- Rotor shaft of a 16 kg unmanned helicopter, turning at 1,550 rpm. Heights are above the floor.
- Runs in three ball bearings, 15 bore and 7 wide, whose lower faces are at 179, 273 and 348.
- A gear hub between 186 and 219 drives it: 16 Nm, 22 Nm peak.
- A bevel wheel's hub sits directly above, up to 236, and takes off the tail's power.
- The swashplate's ball slides on it near 400.
- The rotor head sits on it from 500 upward; the blades' plane is at 535, and the head needs the space above 518.
- At 3 g the head pulls up with 490 N and sideways with 70 N at 535.
- Two leads of 2 mm and two of 1.5 mm run from the foot to the head. A slip-ring rotor, Ø8.85, enters 9 deep at the foot and is glued in.
- Two needed a year.

The leads decide that this shaft is hollow. A 9 mm bore takes all four and the slip ring's rotor, with 0.15 mm for glue. The mouth at the foot has a 0.4 mm lead-in so that the rotor starts easily.

The outside is ground to 15 mm for the bearings. The shaft runs from 177 to 518, a length of 341 mm. At the upper bearing the side load gives 70 × 184 = 12.9 Nm, or 45 MPa in bending. Peak torque adds 38 MPa of shear.

Hubs are held by pairs of M4 screws in cross threads at 214.5, 226 and 506. A cross hole can raise the shear to a local stress of about 4 × 38 = 152 MPa, so I take 42CrMo4, which has ample reserve. Sawn thick-walled tube needs only grinding, drilling, tapping and the countersink at the foot.

The part in build123d (millimetres):

```python
"""Mast."""

from build123d import *

LEAD_IN = 0.4
MAST_D, MAST_BORE, MAST_Z = 15, 9, (177, 518)
GEAR_SCREW_Z = 214.5
CROWN_SCREW_Z = 226
HUB_SCREW_Z = 506
X, Y, Z = Vector(1, 0, 0), Vector(0, 1, 0), Vector(0, 0, 1)
CUT = Mode.SUBTRACT


def stand(at, way=(0, 0, 1), x=None):
    """The place at a point, with its z along way."""
    return Plane(origin=at, x_dir=x, z_dir=way).location


def rod(d, at, way, length, mode=Mode.ADD):
    with Locations(stand(at, way)):
        Cylinder(d / 2, length, align=(Align.CENTER, Align.CENTER, Align.MIN), mode=mode)


def bore(d, at, way, depth):
    rod(d, at, way, depth, CUT)


def seat(d, at, way, depth):
    """A bore with a lead-in."""
    bore(d, at, way, depth)
    with Locations(stand(at, way)):
        Cone(d / 2 + LEAD_IN, d / 2, LEAD_IN, align=(Align.CENTER, Align.CENTER, Align.MIN), mode=CUT)


MAST_THREADS = ((GEAR_SCREW_Z, Y), (CROWN_SCREW_Z, Y), (HUB_SCREW_Z, X))

with BuildPart() as mast:
    rod(MAST_D, (0, 0, MAST_Z[0]), Z, MAST_Z[1] - MAST_Z[0])
    seat(MAST_BORE, (0, 0, MAST_Z[0]), Z, MAST_Z[1] - MAST_Z[0])  # the slip ring's rotor enters at the foot
    for z, way in MAST_THREADS:
        bore(4, Z * z - way * MAST_D, way, 2 * MAST_D)

result = mast.part
```
